This cover closes the electrics cabinet at the back of a wet-floor machine. Datum: mid-plane x, ground z, and y forward from the cover's outer face.

- Cabinet: open face at y 2, top edge z 710, front wall's front face y 70. It lies in a recess 394 wide, above a sill at z 243; the recess ends at y 101.
- Cabinet screws: M5 at x ±184, z 432/566/660/700.
- Console: M5 at x ±159, z 546/686. Latches: M4 at x ±184, z 474/492.
- Board and computer, within x −134 to 139 and z 572 to 702, must come out once the console is off.
- Lever, 5 thick, at x 0, sweeps z 359 to 436.
- Pipe 38 at (−68, 465); grommet 28 at (95, 380); hose clip M4 at (87, 268).
- On top, a bracket: M5 at x 180, y 15 and 51.
- Water runs down from above. 400 a year.

Water from above is the main threat, so the panel also forms the cabinet's roof. Its top bends forward to y 86, past the front wall at 70, and turns up by 7 mm. The top is level, so whatever lands there runs off to the rear and over both ends; the lip keeps it from the front wall.

It is 2 mm S235, lasered, bent twice and powder coated. At 390 wide it has 2 mm to spare on each side of the recess.

A window 280 × 146, from z 560 to 706, lets board and computer out without taking the panel off; the console covers it in use. The lever gets a slot 9 wide, from z 353 to 443, which leaves 6 mm or more beyond its sweep at both ends.

Screws into the cabinet pass 5.5 and 4.5 holes. Bracket and hose clip have no thread behind them, so their holes take clinch nuts. Both lower corners are stepped by 3 mm over 35.

CAD program (CadQuery, mm):

```python
"""Rear panel. Its outer face, the brief's y 0, stands at y = -413 here; x and z are the brief's."""

import cadquery as cq


def grid(us, vs):
    return [(u, v) for v in vs for u in us]


def pair(u):
    return (u, -u)


CLEAR = {3: 3.4, 4: 4.5, 5: 5.5, 6: 6.6, 8: 9}
CLINCH_HOLE = {3: 4.2, 4: 5.4, 5: 6.4, 6: 8.7}
REAR = -413  # the panel's outer face
RECESS_HALF = 197
SILL_Z = 243
INLET_X = -68
INLET_Z = 465
HOSE_BORE = 38
LATCH_X = 184
LATCH_SCREW_Z = (474, 492)
THIN = 2
CABINET_TOP = 715
LEVER_Z = 412
PANEL_SCREWS, CONSOLE_SCREWS = grid(pair(184), (432, 566, 660, 700)), grid(pair(159), (546, 686))
PARK_CLIP_AT = (87, 268)
CONDUIT_FOOT = (95, 380)
CONDUIT_HOLE = 28
PANEL_STEP = (35, 3)  # at both lower corners
PANEL_WINDOW = (0, 633, 280, 146, 6)  # board and computer come out through it, once the console is off
LOCK_SCREWS = grid([180], (-398, -362))
DRIP_LIP = (-329, 722)  # the panel's top laps over the cabinet's front wall and turns up, so that no water runs off it forward

half = RECESS_HALF - 2
bottom = SILL_Z + 2
lip_y, lip_z = DRIP_LIP

# centres of the two bends, each one thickness inside
lip_bend = (lip_y - THIN, CABINET_TOP + THIN)
rear_bend = (REAR + 2 * THIN, CABINET_TOP - 2 * THIN)

part = (
    cq.Workplane("YZ")
    .moveTo(lip_y, lip_z)
    .lineTo(lip_y, lip_bend[1])
    .tangentArcPoint((lip_bend[0], CABINET_TOP), relative=False)
    .lineTo(rear_bend[0], CABINET_TOP)
    .tangentArcPoint((REAR, rear_bend[1]), relative=False)
    .lineTo(REAR, bottom)
    .lineTo(REAR + THIN, bottom)
    .lineTo(REAR + THIN, rear_bend[1])
    .tangentArcPoint((rear_bend[0], CABINET_TOP - THIN), relative=False)
    .lineTo(lip_bend[0], CABINET_TOP - THIN)
    .tangentArcPoint((lip_y + THIN, lip_bend[1]), relative=False)
    .lineTo(lip_y + THIN, lip_z)
    .close()
    .extrude(half, both=True)
)


def rear_pads(spots, width, height, radius):
    """Rounded rectangles as deep as the rear wall."""
    return (
        cq.Workplane("XZ", origin=(0, REAR, 0))
        .pushPoints(spots)
        .rect(width, height)
        .extrude(-THIN)
        .edges("|Y")
        .fillet(radius)
    )


def rear_holes(spots, d):
    """Round cutters as deep as the rear wall."""
    return cq.Workplane("XZ", origin=(0, REAR, 0)).pushPoints(spots).circle(d / 2).extrude(-THIN)


u, v, width, height, radius = PANEL_WINDOW
part = (
    part.cut(rear_pads([(u, v)], width, height, radius))
    .cut(rear_pads([(x, bottom) for x in pair(half)], 2 * PANEL_STEP[0], 2 * PANEL_STEP[1], 2))
    .cut(rear_pads([(0, LEVER_Z - 14)], 9, 90, 4))
    .cut(rear_holes(PANEL_SCREWS + CONSOLE_SCREWS, CLEAR[5]))
    .cut(rear_holes(grid(pair(LATCH_X), LATCH_SCREW_Z), CLEAR[4]))
    .cut(rear_holes([(INLET_X, INLET_Z)], HOSE_BORE + 2))
    .cut(rear_holes([CONDUIT_FOOT], CONDUIT_HOLE))
    .cut(rear_holes([PARK_CLIP_AT], CLINCH_HOLE[4]))
)

lock_holes = (
    cq.Workplane("XY", origin=(0, 0, CABINET_TOP))
    .pushPoints(LOCK_SCREWS)
    .circle(CLINCH_HOLE[5] / 2)
    .extrude(-THIN)
)

result = part.cut(lock_holes)
```
